A valve's air piston needs a housing that also clamps the diaphragm below it. Taking the joint with the valve body as zero, the diaphragm's rim, 40 mm across, has its top at -2.5 in a 40 mm recess; its web lifts 4 mm and needs backing against 0.5 MPa of liquid. The piston has a 41.8 mm disc whose underside moves from 18.5 to 22.5 and may sink 1.8 mm with wear, an 11.8 mm rod below it, and a finger 6 × 2.5 mm, 18 mm off the axis, reaching 8.3 mm below the disc. A cover with a 41.8 mm spigot, 6 mm deep, closes the top at 42. Four M4 screws on a 35.5 mm square run through. Air at up to 0.5 MPa enters through an R1/8 plastic fitting. Diaphragm leaks must show outside. Acid fumes surround it; 10,000 a year.

I mould the cylinder in PVDF for the fumes, with the port on a slide, then finish the 42 mm bore and the 12 mm rod guide in one set-up so they line up. The outside is 46 mm square at the top, which leaves about 1.8 mm of wall at the middle of each side: 0.5 × 21 / 1.8 = 6 MPa.

The bore's floor is at 16 mm, 2.5 mm under the disc, so wear can't ground the piston there. Below it an air room is cored out; two ribs in it form a 6.5 mm pocket that keeps the finger from turning.

A ring 39.8 mm across reaches 2.6 mm down and squeezes the rim by 0.1 mm. Inside it the underside is domed to back the lifted web. A 2 mm weep hole leads from this dry room to the front.

Blind holes beside each screw thin the corners, which would otherwise mould as lumps.

CAD program (FreeCAD, mm):

```python
"""Cylinder."""

import math
import FreeCAD as App
import Part
from FreeCAD import Vector

DRAFT = 0.5
CORE_DRAFT = 1
SIDE = 46
CORNER_R = 5
SCREW_PITCH = 35.5
PLATE_H = 10
BODY_H = 38
CYLINDER_H = 42
FLOW_Z = 27
WALL = 3
RIB = 1.6
PLAY = 0.2  # on the diameter, off the shaft
SCREW_HOLE = 4.5
SEAT_H = 12.5
PLUG_H = 6
WEB_BLEND = 0.6
RIM_D = 40
RIM_SQUEEZE = 0.1
PORT_THREAD = 9.728
PORT_DRILL = 8.6
BOSS_D = 13.6
BOSS_X = 30
AIR_PORT_H = 9.5
PORT_TAPPED, PORT_DEPTH, PORT_FLOOR, PORT_ORIFICE, PORT_REACH = 9.3, 10.7, 1.5, 2, 14
WEEP_W, WEEP_H = 10, 1
WEEP_D, WEEP_AT = 2, -0.2
BORE, ROD_D, BORE_FLOOR, LEAD_IN = 42, 12, 16, 1.2
DRY_ROOM_D, DRY_ROOM_H, DRY_ROOF_D = 34, 3.5, 16  # a dome shaped like the lifted web, which lies against it under pressure
AIR_ROOM_D, AIR_ROOM_FLOOR, GUIDE_D = 40.6, 2.3, 17
AIR_ROOM_R = 0.6
CORE_PIN_D, CORE_PIN_L, CORE_PIN_PITCH = 2.4, 19.5, (25, 40.2)
FINGER_W = 6
FINGER_PLAY = 0.5
CYLINDER_Z = PLATE_H + BODY_H
SEAT_Z = FLOW_Z + SEAT_H
PISTON_Z = SEAT_Z + PLUG_H
CLAMP_H = CYLINDER_Z - PISTON_Z + RIM_SQUEEZE


def lean(height, angle=DRAFT):
    return height * math.tan(math.radians(angle))


def grid(dx, dy):
    return [(x, y) for x in (-dx / 2, dx / 2) for y in (-dy / 2, dy / 2)]


CORNERS = grid(SCREW_PITCH, SCREW_PITCH)


def bend(centre, start, end):
    """The shorter arc about the centre, as its start, a point on the way and its end."""
    middle = (start + end - centre * 2).normalize() * (start - centre).Length
    return [start, centre + middle, end]


def wire(path):
    """A wire through every other item of the path; the items between are points on an arc, or None for a line."""
    edges = []
    for start, through, end in zip(path[::2], path[1::2], path[2::2]):
        curve = Part.LineSegment(start, end) if through is None else Part.Arc(start, through, end)
        edges.append(curve.toShape())
    return Part.Wire(edges)


def symmetric(half, across, back):
    """A closed wire from its half above the x axis, joined to the mirrored half by across and back."""
    other = [p if p is None else Vector(p.x, -p.y, 0) for p in reversed(half)]
    return wire(half + [across] + other + [back, half[0]])


def block_outline(inset):
    side, c = SIDE / 2 - inset, SIDE / 2 - CORNER_R
    half = bend(Vector(-c, c, 0), Vector(-side, c, 0), Vector(-c, side, 0)) + [None]
    half += bend(Vector(c, c, 0), Vector(c, side, 0), Vector(side, c, 0))
    return [symmetric(half, None, None)]


def air_room_outlines(inset):
    """The pocket for the piston's finger, and the room around the guide with the pad behind the port."""
    outer, inner = AIR_ROOM_D / 2 - inset, GUIDE_D / 2 + inset
    r = AIR_ROOM_R
    finger = (FINGER_W + FINGER_PLAY) / 2
    pad_x, pad_y = BOSS_X - PORT_DEPTH - PORT_FLOOR, (BOSS_D - 1) / 2

    def corner(ring, reach, side, y, wall):
        # from the ring to a wall along x, above (1) or below (-1) the centre
        centre = Vector(side * math.sqrt(reach**2 - y**2), y, 0)
        return bend(centre, centre * (ring / reach), centre + Vector(0, wall * (r - inset), 0))

    at_outer, at_inner = (outer, AIR_ROOM_D / 2 - r), (inner, GUIDE_D / 2 + r)

    pocket = corner(*at_outer, -1, finger - r, 1) + [None]
    pocket += corner(*at_inner, -1, finger - r, 1)[::-1]

    room = corner(*at_inner, -1, finger + RIB + r, -1) + [None]
    room += corner(*at_outer, -1, finger + RIB + r, -1)[::-1] + [Vector(0, outer, 0)]
    room += corner(*at_outer, 1, pad_y + r, -1) + [None]
    room += bend(Vector(pad_x + r, pad_y - r, 0),
                 Vector(pad_x + r, pad_y + inset, 0), Vector(pad_x - inset, pad_y - r, 0))

    return [symmetric(pocket, Vector(-inner, 0, 0), Vector(-outer, 0, 0)),
            symmetric(room, None, Vector(inner, 0, 0))]


def drafted(outlines, z, height, angle):
    """Each of the outlines, taken down from z with its walls leaning in."""
    near, far = outlines(0), outlines(lean(height, angle))
    return [Part.makeLoft([a.translated(Vector(0, 0, z)), b.translated(Vector(0, 0, z - height))], True, True)
            for a, b in zip(near, far)]


def port_boss(z):
    root = SIDE / 2 - 1
    length = BOSS_X - root
    return Part.makeCone(BOSS_D / 2, BOSS_D / 2 - lean(length, CORE_DRAFT), length,
                         Vector(root, 0, z), Vector(1, 0, 0))


def port_hole(z):
    start, inward = Vector(BOSS_X, 0, z), Vector(-1, 0, 0)
    return [
        Part.makeCylinder(PORT_THREAD / 2, PORT_TAPPED, start, inward),
        Part.makeCylinder(PORT_DRILL / 2, PORT_DEPTH, start, inward),
        Part.makeCylinder(PORT_ORIFICE / 2, PORT_REACH, start, inward),
    ]


def bore_core():
    """Dry room, rod guide with a lead-in at each end, and bore."""
    bore, rod, clamp, lead = BORE / 2, ROD_D / 2, (RIM_D - PLAY) / 2, lean(LEAD_IN, 20)
    width, height = (DRY_ROOM_D - DRY_ROOF_D) / 2, DRY_ROOM_H + CLAMP_H
    dome_r = (width**2 + height**2) / (2 * height)
    dome = Vector(DRY_ROOF_D / 2, 0, DRY_ROOM_H - dome_r)
    blend_z = WEB_BLEND - CLAMP_H
    blend_x = dome.x + math.sqrt((dome_r + WEB_BLEND)**2 - (blend_z - dome.z)**2)
    blend = Vector(blend_x, 0, blend_z)
    touch = dome + (blend - dome) * (dome_r / (dome_r + WEB_BLEND))

    path = bend(dome, Vector(DRY_ROOF_D / 2, 0, DRY_ROOM_H), touch)
    path += bend(blend, touch, Vector(blend_x, 0, -CLAMP_H))[1:]
    for x, z in [(clamp, -CLAMP_H), (0, -2 * CLAMP_H), (0, CYLINDER_H),
                 (bore + lead, CYLINDER_H), (bore, CYLINDER_H - LEAD_IN), (bore, BORE_FLOOR),
                 (rod + lead, BORE_FLOOR), (rod, BORE_FLOOR - LEAD_IN),
                 (rod, DRY_ROOM_H + LEAD_IN), (rod + lead, DRY_ROOM_H)]:
        path += [None, Vector(x, 0, z)]
    path += [None, path[0]]
    return Part.Face(wire(path)).revolve(Vector(0, 0, 0), Vector(0, 0, 1), 360)


def cylinder_shell():
    clamp = (RIM_D - PLAY) / 2
    pins = [place for pitch in (CORE_PIN_PITCH, CORE_PIN_PITCH[::-1]) for place in grid(*pitch)]
    shell = drafted(block_outline, CYLINDER_H, CYLINDER_H, DRAFT)[0]
    weep_l = SIDE - RIM_D - 1
    shell = shell.cut(Part.makeBox(WEEP_W, weep_l, WEEP_H, Vector(-WEEP_W / 2, -SIDE / 2 - weep_l / 2, 0)))

    # the ring that clamps the diaphragm's rim
    shell = shell.fuse(Part.makeCone(clamp, clamp - lean(CLAMP_H, CORE_DRAFT), CLAMP_H,
                                     Vector(0, 0, 0), Vector(0, 0, -1)))

    # air room, with the pocket for the piston's finger and the pad behind the port
    rooms = drafted(air_room_outlines, BORE_FLOOR, BORE_FLOOR - AIR_ROOM_FLOOR, CORE_DRAFT)
    floor_h = DRY_ROOM_H + WALL
    floor = Part.makeCone(AIR_ROOM_D / 2, AIR_ROOM_D / 2 - floor_h, floor_h)  # the floor follows the dry room
    for room in rooms:
        shell = shell.cut(room.cut(floor))

    shell = shell.cut(bore_core())
    shell = shell.fuse(port_boss(AIR_PORT_H))

    # screw holes, and a blind hole each side of them that thins the corner
    holes = []
    for z, inward in ((0, Vector(0, 0, 1)), (CYLINDER_H, Vector(0, 0, -1))):
        for x, y in CORNERS:
            holes.append(Part.makeCone(SCREW_HOLE / 2 + lean(CYLINDER_H / 2), SCREW_HOLE / 2, CYLINDER_H / 2,
                                       Vector(x, y, z), inward))
        for x, y in pins:
            holes.append(Part.makeCone(CORE_PIN_D / 2, CORE_PIN_D / 2 - lean(CORE_PIN_L), CORE_PIN_L,
                                       Vector(x, y, z), inward))
    return shell.cut(holes)


cylinder = cylinder_shell()
for hole in port_hole(AIR_PORT_H):
    cylinder = cylinder.cut(hole)
# weep hole of the dry room
cylinder = cylinder.cut(Part.makeCylinder(WEEP_D / 2, SIDE, Vector(0, 0, WEEP_AT), Vector(0, -1, 0)))

result = cylinder.removeSplitter()
Part.show(result)
```
